Design the gear on the motor shaft of a small toy gearbox; 180,000 are needed a year. It drives three planets of 21 teeth, module 0.4, 20° pressure angle and −0.2 profile shift, whose centres lie 6.0 mm from the shaft's axis.

Measured from the motor's front face, the planets stand from 1.7 to 4.7 mm. The motor's 6.1 mm boss and the fixed plate round it end at 1.6 mm, and a turning disc begins at 4.8 mm. The 2.0 mm steel shaft reaches 5.6 mm and has a straight knurl, 2.09 mm over its crests, from 1.8 to 4.4 mm. The motor is lowered into the gearbox with the planets already in place. It runs greased at up to 11,000 rpm on 7.4 V, with 0.9 mN·m in normal use and 4.5 mN·m when stalled.

The centre distance fixes the tooth count: 2 × 6.0 / 0.4 − 21 = 9. A shift of +0.2 cancels that of the planets, so the centres stay at 6.0 mm, and it thickens the roots of so small a gear.

The root circle is 2.88 mm, which leaves 0.44 mm round the 2.0 mm bore. A plastic ring that thin would be likely to split on the knurl, so the gear is free-cutting brass, turned and drilled from bar and then hobbed. The bore passes the plain tip of the shaft and is pressed onto the knurl. Tooth load is small: 4.5 / 1.8 / 3 = 0.83 N per planet at stall.

It is 2.9 mm long, which leaves 0.15 mm to the boss and to the disc when centred between them. The tooth tips have a 0.3 mm chamfer at the leading end, to find their way between the waiting planets.

The model, in CadQuery:

```python
"""Pinion. Its motor end lies on z = 0, 1.75 mm from the motor's front face, and the shaft's tip points to +Z."""

import math
import cadquery as cq


def turned(points):
    """A solid of revolution about Z through (radius, z) points."""
    return cq.Workplane("XZ").polyline(points).close().revolve(360, (0, 0, 0), (0, 1, 0))


PRESSURE = math.radians(20)


def toothed(module, teeth, shift=0.0, tip=1.0, root=1.25, backlash=0.12):
    """An involute outline with a tooth on +X. Shift, tip, root and backlash are in modules."""
    pitch = module * teeth / 2
    base, outer, inner = pitch * math.cos(PRESSURE), pitch + (tip + shift) * module, pitch - (root - shift) * module
    involute = lambda angle: math.tan(angle) - angle
    at_base = (math.pi / 2 + 2 * shift * math.tan(PRESSURE) - backlash) / teeth + involute(PRESSURE)
    half = lambda r: at_base - involute(math.acos(min(base / r, 1)))
    start = max(base, inner)
    middle = (start + outer) / 2
    step = 2 * math.pi / teeth
    outline = cq.Workplane("XY").moveTo(inner * math.cos(half(start)), -inner * math.sin(half(start)))
    for k in range(teeth):
        mid = step * k
        point = lambda r, angle: (r * math.cos(mid + angle), r * math.sin(mid + angle))
        if inner < start:
            outline = outline.lineTo(*point(start, -half(start)))
        outline = (
            outline.threePointArc(point(middle, -half(middle)), point(outer, -half(outer)))
            .lineTo(*point(outer, half(outer)))
            .threePointArc(point(middle, half(middle)), point(start, half(start)))
        )
        if inner < start:
            outline = outline.lineTo(*point(inner, half(start)))
        outline = outline.lineTo(*point(inner, step - half(start)))
    return outline.close()


SHAFT_D = 2.0
MODULE = 0.4
SUN = 9
SHIFT = 0.2
PLANET_H = 3.0
END_PLAY = 0.1
LEAD_IN = 0.3
SUN_TIP = MODULE * (SUN / 2 + 1 + SHIFT)
PINION_BORE = SHAFT_D


def sun(z0, z1):
    """The tips are chamfered at z1, to find the planets' teeth."""
    gear = toothed(MODULE, SUN, SHIFT, tip=1.0, root=1.1, backlash=0.14).extrude(z1 - z0).translate((0, 0, z0))
    return gear.cut(turned([(SUN_TIP - LEAD_IN, z1), (SUN_TIP + LEAD_IN, z1), (SUN_TIP + LEAD_IN, z1 - 2 * LEAD_IN)]))


bore = cq.Workplane("XY").circle(PINION_BORE / 2).extrude(PLANET_H, both=True)

result = sun(0, PLANET_H - END_PLAY).cut(bore)
```
